A battery pack stands in the dry motor box of a pool robot that climbs walls and gets carried at any angle. This part holds the pack down, and comes off when the pack is changed.

Datum: the tops of two plastic posts in the box, z up.

- Posts: 7 mm across, at x = ±83, each with a 2.8 mm hole for a 3.5 mm screw.
- Pack: 140 mm long in x and 38 wide, centred between the posts; its top is at z = 42.4.
- A foam pad, 100 x 16 x 2 mm, lies on the pack and should be squeezed to 1.4 mm.
- Cables cross above z = 46.
- Load: 30 N upward, from a hard knock.
- Dry air, up to the warmth of a running motor.
- 100,000 a year.

30 N over a span of about 145 mm, with little height to spare, suits a thin metal bridge. The air is dry, so galvanised steel will do, and at this volume a progressive die makes the strap complete.

It is a hat section of 1.5 mm sheet, 20 mm wide. Even if its corners gave no help, the knock would bend it with 15 x 47.5 / 7.5 = 95 MPa, below the yield of this mild steel.

Its underside is at z = 43.8, which leaves the pad exactly 1.4 mm. The top is at 45.3, under the cables. The legs stand 2 mm clear of each end of the pack.

The feet have 4.5 mm holes, which give the screws 0.5 mm all round for the scatter of bends and posts. All bends have an inner radius of one sheet thickness.

CAD program (CadQuery, mm):

```python
"""Battery strap. z = 0 is the underside of its feet."""

import cadquery as cq

BOX_Z = 20
BOX_WALL = 4
PACK = (140, 38, 57)
PAD_SQUEEZED = 1.4
BOX_FLOOR = BOX_Z + BOX_WALL
PACK_Z = BOX_FLOOR + PAD_SQUEEZED
STRAP_Z = 40
STRAP_WIDE = 20
STRAP_SHEET = 1.5
STRAP_X = 72
STRAP_SCREW_X = 83
STRAP_END = 90
STRAP_HOLE = 4.5
STRAP_HIGH = PACK_Z + PACK[2] + PAD_SQUEEZED - STRAP_Z

t, leg = STRAP_SHEET, STRAP_X + STRAP_SHEET
half = [(STRAP_X, STRAP_HIGH), (STRAP_X, 0), (STRAP_END, 0), (STRAP_END, t), (leg, t), (leg, STRAP_HIGH + t)]


def corners(*spots):
    return lambda e: any(
        abs(abs(e.Center().x) - x) < 1e-3 and abs(e.Center().z - z) < 1e-3 for x, z in spots
    )


strap = (
    cq.Workplane("XZ")
    .polyline(half + [(-x, z) for x, z in reversed(half)])
    .close()
    .extrude(STRAP_WIDE / 2, both=True)
)
strap = strap.edges("|Y").filter(corners(half[0], half[4])).fillet(t)
strap = strap.edges("|Y").filter(corners(half[1], half[5])).fillet(2 * t)
strap = strap.cut(
    cq.Workplane("XY")
    .workplane(offset=-t)
    .pushPoints([(STRAP_SCREW_X, 0), (-STRAP_SCREW_X, 0)])
    .circle(STRAP_HOLE / 2)
    .extrude(3 * t)
)

result = strap
```
